An optical encoder for a servo motor is built on this part, 20,000 a year, and swapped as a unit in service, so it must fit one way only. From the motor's rear face, z outward, the motor offers a 30 mm pilot bore and M3 threads at 45, 180 and 315 degrees on 66 mm; an 18 mm coupling hub turns inside up to z = 6.8 and its 10.5 mm neck up to z = 8.8, followed by two 8 x 16 x 5 spindle bearings that end at z = 19.3, and a 33 mm glass disc with its underside at 22.5. A 56 mm circuit board lies at z = 24.9, with M2.5 screws at 90, 210 and 330 degrees and 2.5 mm dowels at 30 and 150, all on 48 mm, and a 5.4 mm LED stands at z = 15.5, 270 degrees, radius 14.5, square to the disc, its legs bent outward below it; a cover leaves a radius of 38 mm.

Disc, light and sensor must line up to hundredths of a millimetre, so one casting carries all three. A380 is die-cast with its posts and the chamber for the hub, which is 21 mm across and leaves 1.5 mm round it.

Mounting face, pilot and bearing bore are turned in one chucking. The bore is 16.03 mm, which leaves a film of adhesive round the bearings, and a lip of 13.5 mm bore stops the outer one at z = 19.3.

Five posts of 6 mm rise past the disc and are faced to one height. Three are tapped for the board, and two are reamed for its dowels, since screws alone would let the sensor shift. The LED's seat, 5.5 mm across, is cut in the same set-up as the posts, so the light meets the disc squarely. A slot 4.4 mm wide lets the legs out.

The three feet follow the uneven thread pattern, so the encoder can't be fitted turned.

The model, in CadQuery:

```python
"""Encoder base."""

from math import cos, radians, sin, sqrt, tan
import cadquery as cq

STOCK = 0.5
LEAD_IN = 0.5
CAST_DRAFT = 1.5
FRAME_Z = 18
FRAME_L = 65
REAR_L = 22
REAR_Z = FRAME_Z + FRAME_L
BACK_Z = REAR_Z + REAR_L
DOWEL_PRESS = 0.02
PIN_MOUTH = 0.56  # the radius of the chamfer on a dowel's hole, in diameters
B6204 = (20, 47, 14, 28.6)
B688 = (8, 16, 5, 10.6)
REAR_BEARING_Z = 83
BOSS_D = 8
M3_CLEAR = 3.4
BOND_PLAY = 0.03
HUB_L = 8
END_PLAY = 0.4
HUB_Z = REAR_BEARING_Z + B6204[2]
SLIDER_Z = HUB_Z + HUB_L + END_PLAY
SPINDLE_BEARING_Z = SLIDER_Z + END_PLAY + HUB_L
SPINDLE_BEARING_PITCH = B688[2] + 0.5
SPINDLE_SEAT_L = SPINDLE_BEARING_PITCH + B688[2]
SPINDLE_Z = SPINDLE_BEARING_Z + SPINDLE_SEAT_L
PILOT_D, PILOT_L, PILOT_PLAY, BASE_D, BASE_T, BASE_PCD = 30, 2.5, 0.03, 56, 3, 66
BASE_ANGLES = (45, 180, 315)  # uneven, so that the encoder goes on one way only
CHAMBER_D, BASE_WALL, BASE_LIP_T, BASE_LIP_D = 21, 3, 1.3, 13.5
NECK_L = 1.7
TABLE_T = 1.5
DISC_T = 1
TRACK_R = 14.5
DISC_Z = SPINDLE_Z + NECK_L + TABLE_T
ARRAY_T, READ_GAP = 0.9, 0.5  # light within 1.5 degrees blurs the 0.044 slits by 0.013 over this gap
BOARD_Z = DISC_Z + DISC_T + READ_GAP + ARRAY_T
BOARD_PCD = 48
BOARD_ANGLE = 90
BOARD_PIN_D = 2.5
BOARD_PIN_IN = 3.5
BOARD_PIN_PILOT = 2.3
BOARD_PIN_HOLE_L = 4.5
BOARD_PIN_ANGLES = (30, 150)
POST_D, POST_THREAD, POST_DRILL = 6, 5.5, 7
LED_ANGLE = 270
LED_Z = DISC_Z - 7
LED_SEAT_D = 5.5
LED_SLOT_W = 4.4
LED_DROP = 2.5
LED_POST_D, LED_POST_H = 8.5, 4


def polar(radius, angle):
    return radius * cos(radians(angle)), radius * sin(radians(angle))


def circle_of(pcd, count, first):
    return [polar(pcd / 2, first + k * 360 / count) for k in range(count)]


def lean(height, draft):
    return height * tan(radians(draft))


def turned(corners):
    """Half a section through the axis, corners (r, z) or (r, z, radius), revolved."""
    points = [c[:2] for c in corners]
    sketch = cq.Sketch().polygon([*points, points[0]])
    for corner in corners:
        if len(corner) == 3:
            nearest = cq.selectors.NearestToPointSelector((*corner[:2], 0))
            sketch = sketch.reset().vertices(nearest).fillet(corner[2])
    return cq.Workplane("XZ").placeSketch(sketch.reset()).revolve(360, (0, 0, 0), (0, 1, 0))


def base_plate(fillet):
    """The round plate with its screw bosses, drawn counterclockwise from boss to boss."""
    radius, side = BASE_D / 2, BOSS_D / 2
    fillet_y = side + fillet
    fillet_x = sqrt((radius + fillet) ** 2 - fillet_y**2)
    scale = radius / (radius + fillet)
    rim_x, rim_y = fillet_x * scale, fillet_y * scale

    def at(x, y, angle):
        c, s = cos(radians(angle)), sin(radians(angle))
        return x * c - y * s, x * s + y * c

    plate = cq.Workplane("XY", origin=(0, 0, -STOCK)).moveTo(*at(fillet_x, -side, BASE_ANGLES[0]))
    for angle, following in zip(BASE_ANGLES, BASE_ANGLES[1:] + BASE_ANGLES[:1]):
        plate = (
            plate.lineTo(*at(BASE_PCD / 2, -side, angle))
            .tangentArcPoint(at(BASE_PCD / 2, side, angle), relative=False)
            .lineTo(*at(fillet_x, side, angle))
            .tangentArcPoint(at(rim_x, rim_y, angle), relative=False)
            .tangentArcPoint(at(rim_x, -rim_y, following), relative=False)
            .tangentArcPoint(at(fillet_x, -side, following), relative=False)
        )
    return plate.close().extrude(BASE_T + STOCK, taper=3)


def bored(d, depth, point=140):
    """The room of a drilled hole that runs from the origin toward -z."""
    return turned([(0, 0), (d / 2, 0), (d / 2, -depth), (0, -depth - d / 2 / tan(radians(point / 2)))])


TAP_DRILL = {2.5: 2.05, 3: 2.5, 4: 3.3, 5: 4.2, 8: 6.8}


def tapped(d, thread, depth):
    """The room of a blind tapped hole that runs from the origin toward -z."""
    return bored(TAP_DRILL[d], depth).union(cq.Workplane("XY").circle(d / 2).extrude(-thread))


def cored(d, depth, draft):
    """The room of a cast hole that runs from the origin toward -z."""
    return turned([(0, 0), (d / 2, 0), (d / 2 - lean(depth, draft), -depth), (0, -depth)])


def dowel_hole(d, pilot, reamed, depth):
    """The room of a drilled hole that is reamed for a pressed pin as far as the pin goes."""
    return (
        bored(pilot, depth)
        .union(cq.Workplane("XY").circle((d - DOWEL_PRESS) / 2).extrude(-reamed))
        .union(turned([(0, 0), (d * PIN_MOUTH, 0), (0, -d * PIN_MOUTH)]))
    )


BASE_SCREWS = [polar(BASE_PCD / 2, angle) for angle in BASE_ANGLES]
BOARD_SCREWS, BOARD_PINS = circle_of(BOARD_PCD, 3, BOARD_ANGLE), [polar(BOARD_PCD / 2, angle) for angle in BOARD_PIN_ANGLES]
BASE_SEAT = SPINDLE_Z - BACK_Z
CHAMBER_H = SPINDLE_BEARING_Z - BACK_Z - LEAD_IN
BASE_H, POST_H, LED_H = BASE_SEAT + BASE_LIP_T, BOARD_Z - BACK_Z, LED_Z - BACK_Z


def encoder_base_casting():
    bore, hub, skirt = B688[1] / 2 - 0.4, B688[1] / 2 + BASE_WALL, CHAMBER_D / 2 + BASE_WALL

    pilot = PILOT_D / 2 + STOCK
    casting = base_plate(2).union(turned([
        (0, -PILOT_L - STOCK),
        (pilot, -PILOT_L - STOCK),
        (pilot + lean(PILOT_L, 3), -STOCK),
        (pilot + 2, BASE_T),
        (skirt + lean(CHAMBER_H, 2), BASE_T, 1),
        (skirt, CHAMBER_H + 2, 1),
        (hub + lean(BASE_H - CHAMBER_H, 2), CHAMBER_H + 2, 0.8),
        (hub, BASE_H),
        (0, BASE_H),
    ]))

    post = cq.Workplane(obj=cq.Solid.makeCone(
        POST_D / 2 + lean(POST_H - BASE_T, 1.2), POST_D / 2, POST_H + STOCK - BASE_T
    ))
    for x, y in BOARD_SCREWS + BOARD_PINS:
        casting = casting.union(post.translate((x, y, BASE_T)))

    led_post = (
        cq.Workplane("XY", origin=(0, 0, BASE_T))
        .pushPoints([polar(TRACK_R - LED_POST_D / 8, LED_ANGLE)])
        .slot2D(LED_POST_D / 4 + LED_POST_D + 1, LED_POST_D + 1, LED_ANGLE)
        .extrude(LED_H + LED_POST_H - BASE_T, taper=CAST_DRAFT)
    )
    led_core = cored(LED_SEAT_D - STOCK, LED_POST_H - STOCK, 5)
    casting = casting.union(led_post).cut(led_core.translate((*polar(TRACK_R, LED_ANGLE), LED_H + LED_POST_H)))

    led_slot = cq.Sketch().rect(LED_POST_D, LED_SLOT_W).vertices().fillet(0.8).reset()
    slot_plane = cq.Plane(
        origin=(*polar(TRACK_R - 1.2 + LED_POST_D / 2, LED_ANGLE), LED_H + LED_POST_H),
        xDir=(*polar(1, LED_ANGLE), 0),
        normal=(0, 0, -1),
    )
    casting = casting.cut(
        cq.Workplane(slot_plane).placeSketch(led_slot).extrude(LED_POST_H + LED_DROP + 1, taper=3.5)
    )

    return casting.cut(turned([
        (0, -PILOT_L - STOCK),
        (CHAMBER_D / 2 + lean(CHAMBER_H + PILOT_L, 3), -PILOT_L - STOCK),
        (CHAMBER_D / 2, CHAMBER_H, 0.8),
        (bore, CHAMBER_H),
        (bore - lean(SPINDLE_SEAT_L, 2), BASE_SEAT - STOCK),
        (BASE_LIP_D / 2 - 0.3, BASE_SEAT - STOCK),
        (BASE_LIP_D / 2 - 0.5, BASE_H),
        (0, BASE_H),
    ]))


BASE_SEAT_R = (B688[1] + BOND_PLAY) / 2
BASE_BORE = [(BASE_SEAT_R + 0.4, CHAMBER_H), (BASE_SEAT_R, CHAMBER_H + 0.4), (BASE_SEAT_R, BASE_SEAT), (BASE_LIP_D / 2, BASE_SEAT), (BASE_LIP_D / 2, BASE_H)]
BASE_PILOT = [((PILOT_D - PILOT_PLAY) / 2 - LEAD_IN, -PILOT_L), ((PILOT_D - PILOT_PLAY) / 2, LEAD_IN - PILOT_L), ((PILOT_D - PILOT_PLAY) / 2, 0)]

base = (
    encoder_base_casting()
    .cut(turned([(0, -PILOT_L), *BASE_PILOT, (BASE_PCD, 0), (BASE_PCD, -2 * PILOT_L), (0, -2 * PILOT_L)]))
    .cut(turned([(0, CHAMBER_H), *BASE_BORE, (0, BASE_H)]))
    .cut(cq.Workplane("XY", origin=(0, 0, POST_H)).circle(BASE_PCD).extrude(2 * STOCK))
    .cut(cq.Workplane("XY").pushPoints(BASE_SCREWS).circle(M3_CLEAR / 2).extrude(BASE_H, both=True))
)

board_thread = tapped(2.5, POST_THREAD, POST_DRILL)
for x, y in BOARD_SCREWS:
    base = base.cut(board_thread.translate((x, y, POST_H)))

board_pin_hole = dowel_hole(BOARD_PIN_D, BOARD_PIN_PILOT, BOARD_PIN_IN, BOARD_PIN_HOLE_L)
for x, y in BOARD_PINS:
    base = base.cut(board_pin_hole.translate((x, y, POST_H)))

# a machined seat aims the LED square at the disc
base = base.cut(
    cq.Workplane("XY", origin=(*polar(TRACK_R, LED_ANGLE), LED_H)).circle(LED_SEAT_D / 2).extrude(LED_POST_H)
)

result = base
```
